Lower half of a dummy jet engine on a toy spaceship. It should look like an engine from outside and be closed by a child's hands. The engine's axis is y, forward positive; z = 0 is the joint between the halves; sizes in mm.
- Upper half: same outline at the joint, with two pins, 2 across and 3 long, pointing down at y = 0 and y = -10.
- Dummy fan: a disc 9 across and 1.5 thick, from y = -15.4 to -13.9, visible from behind through an opening of 8, and held without glue.
- Hull: a round-bottomed trough of radius 6.7 about the same axis, with a hole 3 across and 3.6 deep at y = 0, going down from z = -6.7. Round the hole the trough is cut to a flat seat, 4.6 across, at z = -6.7.
- Room along the axis: y = -18 to 5.
- It must come off and go on again by hand.

The trough allows a radius of 6.7 mm. The half shell takes 6.5 at its widest, which leaves 0.2 mm there, and is 20.4 mm long. It is moulded in ABS with walls of about 1.2 mm, parted at the joint, so the hollow and the pin holes draw straight up.

Near the back a groove of 9.15 mm diameter holds half the fan's rim. Once the upper half is on, the fan is shut in.

Two posts stand up from the shell's bottom with 2 mm holes for the pins, each with a flared mouth so that a child finds it. They are cored on below the holes to keep their walls even.

A short foot bridges the gap to the trough and carries the 3 mm hull peg. Six narrow ribs, 0.06 mm over the hole's diameter, do the gripping.

Ring grooves and a band of small blocks, all 0.2 mm deep, give the engine look. The grooves between the blocks open along the draw, so no slide is needed.

CAD program (CadQuery, mm):

```python
"""Pod bottom."""

import math
import cadquery as cq

WALL = 1.2
RIB_T = 1
DRAFT = 1
LEAD_IN = 0.3
PLAY = 0.15  # of running and sliding fits
GRIP, PEG_RIB_FLAT, PEG_RIB_H = 0.06, 0.14, 0.3  # a peg is so much tight on its ribs only, so that it goes in and out by hand
SEAT_L = 2.8  # the longest seat that is moulded without draft
POD_R, POD_WAIST_Y, POD_FRONT, POD_REAR, POD_LIP_R = 6.5, -6, 4, -16.4, 4.7
POD_SIDE = [(4.4, POD_FRONT), (5.9, 0.8), (POD_R, POD_WAIST_Y), (6.3, -11), (5.5, -15.6)]
POD_ROOM_SIDE = [(3.4, POD_FRONT - WALL), (4.7, 0.5), (POD_R - WALL, POD_WAIST_Y), (5, -11), (4.6, -12.6)]
POD_RING_Y, POD_BAND, POD_BAND_R, POD_BLOCKS = 1, (-9.4, -12), (6.4, 6.15), 20
GROOVE_W, GROOVE_DEPTH = 0.35, 0.2
TROUGH_R = POD_R + 0.2
POD_PEG_D, POD_PEG_L = 3, 3.6
POD_PINS, POD_PIN_D, POD_PIN_L = [(0, 5.25), (-10, 5.5)], 2, 3  # y and height of each post
FAN_VIEW_D = 8
FAN_Y = -15.4
FAN_D, FAN_T = 9, 1.5


def downward(body, y=0, z=0):
    return body.rotate((0, 0, 0), (1, 0, 0), 180).translate((0, y, z))


def turned(x, y, angle):
    a = math.radians(angle)
    return cq.Vector(x * math.cos(a) - y * math.sin(a), x * math.sin(a) + y * math.cos(a), 0)


def ribbed_peg(hole_d, length, ribs):
    """A drafted peg on z = 0 that clears its hole but for its straight ribs. It has a lead-in at its tip."""
    r, flat, root = (hole_d + GRIP) / 2, PEG_RIB_FLAT / 2, PEG_RIB_FLAT / 2 + 0.6 * PEG_RIB_H
    rib = (
        cq.Workplane("XY")
        .polyline([(r, -flat), (r, flat), (r - PEG_RIB_H, root), (r - PEG_RIB_H, -root)])
        .close()
        .extrude(length)
    )
    peg = cq.Workplane(obj=cq.Solid.makeCone(hole_d / 2 - 0.05, hole_d / 2 - 0.1, length))
    for k in range(ribs):
        peg = peg.union(rib.rotate((0, 0, 0), (0, 0, 1), 90 + k * 360 / ribs))
    lead_in = (
        cq.Workplane("XZ")
        .polyline([(r - LEAD_IN, length), (r + LEAD_IN, length), (r + LEAD_IN, length - 4 * LEAD_IN)])
        .close()
        .revolve(360, (0, 0, 0), (0, 1, 0))
    )
    return peg.cut(lead_in)


def post(d, height):
    """A drafted boss on z = 0, d across at its tip."""
    return cq.Workplane(obj=cq.Solid.makeCone(d / 2 + height * math.tan(math.radians(DRAFT)), d / 2, height))


def bore(d, depth, flare=0.2):
    """A hole from z = 0 upward: a tapered lead-in, then a straight seat that grips."""
    mouth = max(depth - SEAT_L, 0.2)
    return (
        cq.Workplane("XZ")
        .polyline([(0, 0), (d / 2 + flare, 0), (d / 2, mouth), (d / 2, depth), (0, depth)])
        .close()
        .revolve(360, (0, 0, 0), (0, 1, 0))
    )


def pod_profile(inset):
    return (
        cq.Workplane("XY")
        .spline([(r - inset, y) for r, y in POD_SIDE])
        .tangentArcPoint((POD_LIP_R - inset, POD_REAR), relative=False)
        .lineTo(0, POD_REAR)
        .lineTo(0, POD_FRONT)
        .close()
    )


def pod_room():
    """The hollow of a pod, with the fan's groove and the opening behind it."""
    view, seat, back = FAN_VIEW_D / 2, (FAN_D + PLAY) / 2, FAN_Y + FAN_T + PLAY
    return (
        cq.Workplane("XY")
        .spline(POD_ROOM_SIDE)
        .lineTo(view, back + RIB_T)
        .lineTo(view, back)
        .lineTo(seat, back)
        .lineTo(seat, FAN_Y)
        .lineTo(view, FAN_Y)
        .lineTo(view + LEAD_IN, POD_REAR)
        .lineTo(0, POD_REAR)
        .lineTo(0, POD_FRONT - WALL)
        .close()
        .revolve(360, (0, 0, 0), (0, 1, 0))
    )


def band_grooves():
    """The grooves between the blocks of the band, above z = 0. The upper flank of each runs out in the line of draw."""
    grooves = cq.Workplane("XY")
    for k in range(POD_BLOCKS // 4):
        angle = (k + 0.5) * 360 / POD_BLOCKS
        sections = []
        for y, radius in zip(POD_BAND, POD_BAND_R):
            low, high = (turned(radius - GROOVE_DEPTH, side * GROOVE_W / 2, angle) for side in (-1, 1))
            points = [low, low + turned(1, 0, angle - 10), high + turned(0, 2, 2 * DRAFT), high]
            sections.append(cq.Wire.makePolygon([cq.Vector(p.x, y, p.y) for p in points], close=True))
        grooves = grooves.union(cq.Workplane(obj=cq.Solid.makeLoft(sections)))
    return grooves.mirror("YZ", union=True)


def pod_half():
    """Half a pod, below z = 0."""
    across = 3 * POD_R
    # ring grooves, all of one depth
    rings = (
        cq.Workplane("XY")
        .pushPoints([(0, y) for y in (POD_RING_Y, *POD_BAND)])
        .box(across, GROOVE_W, across)
        .cut(pod_profile(GROOVE_DEPTH).revolve(360, (0, 0, 0), (0, 1, 0)))
    )
    return (
        pod_profile(0)
        .revolve(180, (0, 0, 0), (0, 1, 0))
        .cut(rings)
        .cut(band_grooves().rotate((0, 0, 0), (0, 1, 0), 180))
        .cut(pod_room())
    )


part = pod_half()
for y, height in POD_PINS:
    part = (
        part.union(post(POD_PIN_D + 2 * WALL - 0.2, height).translate((0, y, -height)))
        .cut(downward(bore(POD_PIN_D, POD_PIN_L + 0.2), y))
        .cut(downward(post(POD_PIN_D - 0.4, height - 0.5), y))
    )

# foot and peg that stand in the hull's trough
foot = POD_PINS[0][1]
part = part.union(downward(post(POD_PEG_D + WALL, TROUGH_R - foot), z=-foot))
part = part.union(downward(ribbed_peg(POD_PEG_D, POD_PEG_L - 0.2, 6), z=-TROUGH_R))

result = part
```
